- Three-way plug, turned by hand: sends pumped titrant to the dosing tip or, a quarter turn away, back to the bottle.
- Millimetres along the plug's axis from the crossing of the ports (x 0); knob toward +x.
- Seat in a PTFE block: taper 1:5, from 9.3 across at x −6.5 to 6.8 at x 6, then a 6.8 bore to x 13.
- Ports at x 0: pump behind, 2 mm; tip in front, 2 mm; return below, 3 mm; none above.
- Spring: presses the large end with 28 N and follows wear.
- PP knob: grips from x 22.3 to 25.3 in a 5.9 bore with a flat, which faces up when dosing. The flatted bore runs on down to x 14.8, widening by 0.6° a side. Turning takes up to 0.13 N m.
- Pressure: an estimated 4.2 bar at stall.
- Acid, alkali up to 1 mol/L, ethanol, 10 to 30 °C.
- Annual quantity 2,000.

The seat is soft PTFE, so the plug is the harder partner: PVDF, turned from rod, with passages drilled and a flat milled. Its life in alkali is still to be tested.

- **Sealing.** The spring's 28 N on the cone's projected ring, 30 mm² between 9.3 and 6.9 mm, gives 0.93 MPa. That is about 9 bar against 4.2 bar of liquid.
- **Wear.** The cone stops 0.6 mm short of the seat's small end, so the spring can push it further in. Behind it a 6.6 mm neck runs free in the 6.8 mm bore.
- **Passages.** A 2 mm hole runs straight through, with a 1.8 mm branch. When dosing, the straight hole joins pump and tip, and the branch faces the blank wall above. A quarter turn points the branch at the pump and the straight hole down the return.
- **Shaft.** It is 6 mm, cut to 4.5 mm at the flat, which carries the turning force. The knob's PP creeps into two grooves 0.3 mm deep and stays on.

The model, in build123d:

```python
"""Selector plug. The brief's x is z here; +y is up when dosing."""

from build123d import *

WALL = 2
RING_W, RING_DEEP = 0.8, 0.3  # grooves in a press fit, into which the softer plastic creeps
UP = (Align.CENTER, Align.CENTER, Align.MIN)
PLUG_D = 8
SPOT_X = 13
PASSAGE = 2
BRANCH = 1.8
DIAL_D = 16.4
DIAL_L = 14
D_SHAFT, D_FLAT = 6, 4.5  # the knob's shaft: diameter, and what is left at the flat
TAPER = 1 / 5
CONE_BACK = -6.5
STEM_BORE = 6.8
PLUG_FIT = 0.02
CONE = [((PLUG_D - TAPER * x) / 2, x) for x in (CONE_BACK, (PLUG_D - STEM_BORE) / TAPER)]  # r, x of the selector's seat
CONE_END = CONE[1][1] - 0.6  # the plug has room to follow wear
PLUG = [*[((PLUG_D + PLUG_FIT - TAPER * x) / 2, x) for x in (CONE_BACK, CONE_END)], (STEM_BORE / 2 - 0.1, CONE_END + 0.3),
        (STEM_BORE / 2 - 0.1, SPOT_X), (D_SHAFT / 2, SPOT_X), (D_SHAFT / 2, SPOT_X + DIAL_L - WALL)]
PLUG_FLAT, PLUG_RINGS = SPOT_X + 1, (PLUG[-1][1] - 3.4, PLUG[-1][1] - 1.8)


def revolved(*points):
    """The solid that an outline of (r, z) sweeps about z."""
    with BuildPart() as solid:
        with BuildSketch(Plane.XZ):
            Polygon(*points, align=None)
        revolve(axis=Axis.Z)
    return solid.part


def turned(contour):
    return revolved((0, contour[0][1]), *contour, (0, contour[-1][1]))


def tube(d, bore, length):
    return revolved((bore / 2, 0), (d / 2, 0), (d / 2, length), (bore / 2, length))


def rings(d, levels):
    return [Pos(0, 0, z) * tube(d + 1, d - 2 * RING_DEEP, RING_W) for z in levels]


with BuildPart() as plug:  # a T passage, its branch toward the flat
    add(turned(PLUG))
    add(rings(D_SHAFT, PLUG_RINGS), mode=Mode.SUBTRACT)
    Cylinder(PASSAGE / 2, DIAL_D, rotation=(0, 90, 0), mode=Mode.SUBTRACT)
    Cylinder(BRANCH / 2, PLUG_D, rotation=(-90, 0, 0), align=UP, mode=Mode.SUBTRACT)
    with Locations((0, D_FLAT, PLUG_FLAT)):
        Box(D_SHAFT, D_SHAFT, DIAL_L, align=UP, mode=Mode.SUBTRACT)

result = plug.part
```
